The handles of a one-wheel carrier turn on a shaft that runs in the outer walls of its two drive boxes. This is the left wall. Datum: shaft centre; X rearward, Y up; mm.
- Shaft bearing housing: 69.8 spigot, six M4 on an 81 circle, first on X.
- Four 18 mm motor spacers, which the wall locates: (±66, 140), (±64, 195).
- Handle stop, M8 at (-56.9, -50.4), with a foot of 38 diameter on the wall: 5.3 kN sideways, 9 outside the face.
- End walls, leaning inward 7°, M4: (±108.2, 45.7), (±97.8, 131.1), (±86.8, 220.4).
- Edge band, inner radius 116.2: 3.5 mm screws on radius 109 at 200, 247, 293, 340°.
- Chair rod, 16 diameter: (138, 280).
- The lid's edge comes down to Y 240.2.
- The chain round (0, 180) is oiled with the wall in place; a cover plate has M4 holes at (±46, 111), (±46, 209).
- Rain, mud. 20 a year.

This wall closes the box and supports both the handle shaft and the outer ends of the motor's spacers. I cut it by laser from 4 mm 6061-T6, tap it in a jig and powder coat it with the threads, the bearing's opening and the spacers' holes plugged, since 0.06 to 0.1 mm of powder on each side would eat most or all of the 0.2 mm of play in those holes. Four millimetres give the M4 threads for housing and cover plate between five and six turns.

Each spacer enters an 18.2 mm hole, so the wall works as a dowel plate and the chain's pull is shared between the box's two sides.

For the oil can there is a 76 × 84 mm window with 10 mm corners, centred at Y 162. It stays almost 17 mm clear of the spacers' holes and inside the cover plate's screws.

The stop's 9 mm hole has 36 mm of plate between it and the bearing's opening, to take the tilting load.

Below, the edge is round at radius 116 for the band. The top ends at 240, just under the lid, and an ear carries on to the chair rod.

CAD program (build123d, mm):

```python
"""Left outer wall. The right one lets the handle's cable in."""

import math
from collections import namedtuple
from build123d import *

HANDLE_ANGLE = 56.5  # above the body's X
HANDLE_RANGE = (-62, 32)  # from stop to stop: lowered to park, raised to go downhill; the controller keeps 2 degrees off each
OUTER_T = 4
BOX_R, BOX_TAPER, BOX_TOP, OUTER_TOP = 119, 7, 258, 240
BAND_T = 3
BAND_RISE = 10
BAND_BOSS_R = 109
BAND_ANGLES = (200, 247, 293, 340)
SEAM = 0.2  # between covers
END_T = 12
END_SCREWS = (22, 108, 198)  # up the end wall
PANEL_SCREWS = [(-46, 209), (46, 209), (-46, 111), (46, 111)]
WINDOW, WINDOW_Y = (76, 84), 162  # to oil the chain
LEAD_SLOT, LEAD_SLOT_Y = (30, 9), 64  # for the handle's cable
CLIP_REACH = 7
WALL_CLIP_Y = 88
EAR, EAR_R = [(124, 215), (128, 250)], 13  # carries the rear rod
MOTOR_POSTS, MOTOR_POST_D = [(-66, 140), (66, 140), (-64, 195), (64, 195)], 18
PILOT_PLAY = 0.2
SHAFT_HOUSING_PILOT = 70
SHAFT_HOUSING_PCD = 81
STOP_R = 76
REAR_ROD = (138, 280)
ROD_HOLE = 16.3
ARM_BOLTS = (149, 172)
PITCH = {3: 0.5, 4: 0.7, 5: 0.8, 6: 1, 8: 1.25, 12: 1.75, 16: 2, 45: 1.5}
CLEAR = {3: 3.4, 4: 4.5, 5: 5.5, 6: 6.6, 8: 9, 12: 13}
CORE = {3: 2.5, 4: 3.3, 5: 4.2, 6: 5, 8: 6.8, 12: 10.2, 16: 14}
UP = (Align.CENTER, Align.CENTER, Align.MIN)
Z = Vector(0, 0, 1)
Bore = namedtuple("Bore", "at along d depth tapped through sink reamed", defaults=(False, True, 0, False))  # a drilled hole


def polar(r, degrees):
    return Vector(r, 0).rotate(Axis.Z, degrees)


def circle_of(diameter, count, first=0):
    return [polar(diameter / 2, first + 360 * k / count) for k in range(count)]


def crossing(p, heading_p, q, heading_q):
    """Where two lines meet."""
    a, b = polar(1, heading_p), polar(1, heading_q)
    return Vector(p) + a * ((Vector(q) - Vector(p)).cross(b).Z / a.cross(b).Z)


def on(frame, x, y=0, z=0):
    return (frame * Pos(x, y, z)).position


def area(points, mode=Mode.ADD):
    """Adds a polygon to the open sketch."""
    points = [Vector(p) for p in points]
    turn = sum(p.cross(q).Z for p, q in zip(points, points[1:] + points[:1]))
    return Polygon(*[(p.X, p.Y) for p in points[::1 if turn > 0 else -1]], align=None, mode=mode)


def discs(points, d, mode=Mode.SUBTRACT):
    with Locations(*points):
        Circle(d / 2, mode=mode)


def round_off(sketch, points, radius):
    fillet([sketch.vertices().sort_by_distance(Vector(p))[0] for p in points], radius)


def tapped(points, d, depth, z=0):
    """Threads right through a plate or flange that starts at z."""
    return [Bore(Vector(p) + Z * z, Z, d, depth, True) for p in points]


def drill(bores):
    """Cuts holes in the open part; under a blind thread the core hole runs on for three pitches."""
    for hole in bores:
        with Locations(Plane(hole.at, z_dir=hole.along)):
            Cylinder(hole.d / 2, hole.depth, align=UP, mode=Mode.SUBTRACT)
            if hole.tapped and not hole.through:
                Cylinder(CORE[hole.d] / 2, hole.depth + 3 * PITCH[hole.d], align=UP, mode=Mode.SUBTRACT)
            if hole.sink:
                Cone(hole.sink / 2, 0, hole.sink / 2, align=UP, mode=Mode.SUBTRACT)


FRONT_SLOPE = Rot(0, 0, -BOX_TAPER) * Pos(-BOX_R, BAND_RISE + SEAM)  # foot of the front wall's outer face, Y up the wall
END_L = (BOX_TOP - FRONT_SLOPE.position.Y) / math.cos(math.radians(BOX_TAPER))
BOX_TOP_HALF = -on(FRONT_SLOPE, 0, END_L).X


def flipped(point):
    return Vector(-Vector(point).X, Vector(point).Y)


WALL_SCREWS = [p for y in END_SCREWS for p in (on(FRONT_SLOPE, END_T / 2, y), flipped(on(FRONT_SLOPE, END_T / 2, y)))]
BAND_SCREWS = [polar(BAND_BOSS_R, a) for a in BAND_ANGLES]
STOP_AT = polar(STOP_R, 180 + HANDLE_ANGLE + sum(HANDLE_RANGE) / 2)
SHAFT_HOUSING_SCREWS = circle_of(SHAFT_HOUSING_PCD, 6)


def wall_outline(top):
    """Round below, where the band lies on it; an ear behind carries the rear rod."""
    corner = crossing(FRONT_SLOPE.position, 90 - BOX_TAPER, (0, top), 0)
    foot, step, tangent = on(FRONT_SLOPE, 0), on(FRONT_SLOPE, BAND_T), polar(BOX_R - BAND_T, 180 - BOX_TAPER)
    root = Vector(BOX_TOP_HALF + 3, top)
    with BuildSketch() as wall:
        Circle(BOX_R - BAND_T)
        area([tangent, step, foot, corner, root, Vector(REAR_ROD) + polar(EAR_R, 140), Vector(REAR_ROD) + polar(EAR_R, -35), *EAR[::-1],
              flipped(on(FRONT_SLOPE, 0, ARM_BOLTS[0])), flipped(foot), flipped(step), flipped(tangent)])
        discs([REAR_ROD], 2 * EAR_R, Mode.ADD)
        round_off(wall, EAR, 20)
        discs([REAR_ROD], ROD_HOLE)
        discs(WALL_SCREWS, CLEAR[4])
        discs(BAND_SCREWS, 4)
    return wall.sketch


def outer_wall_threads(right):
    return tapped(PANEL_SCREWS + SHAFT_HOUSING_SCREWS, 4, OUTER_T) + tapped([(-CLIP_REACH, WALL_CLIP_Y)] * right, 3, OUTER_T)


right = False

with BuildPart() as wall:
    with BuildSketch():
        add(wall_outline(OUTER_TOP))
        discs([(0, 0)], SHAFT_HOUSING_PILOT)
        discs(MOTOR_POSTS, MOTOR_POST_D + PILOT_PLAY)
        discs([STOP_AT], CLEAR[8])
        with Locations((0, WINDOW_Y)):
            RectangleRounded(*WINDOW, 10, mode=Mode.SUBTRACT)
        if right:
            with Locations((0, LEAD_SLOT_Y)):
                SlotOverall(*LEAD_SLOT, rotation=90, mode=Mode.SUBTRACT)
    extrude(amount=OUTER_T)
    drill(outer_wall_threads(right))

result = wall.part
```
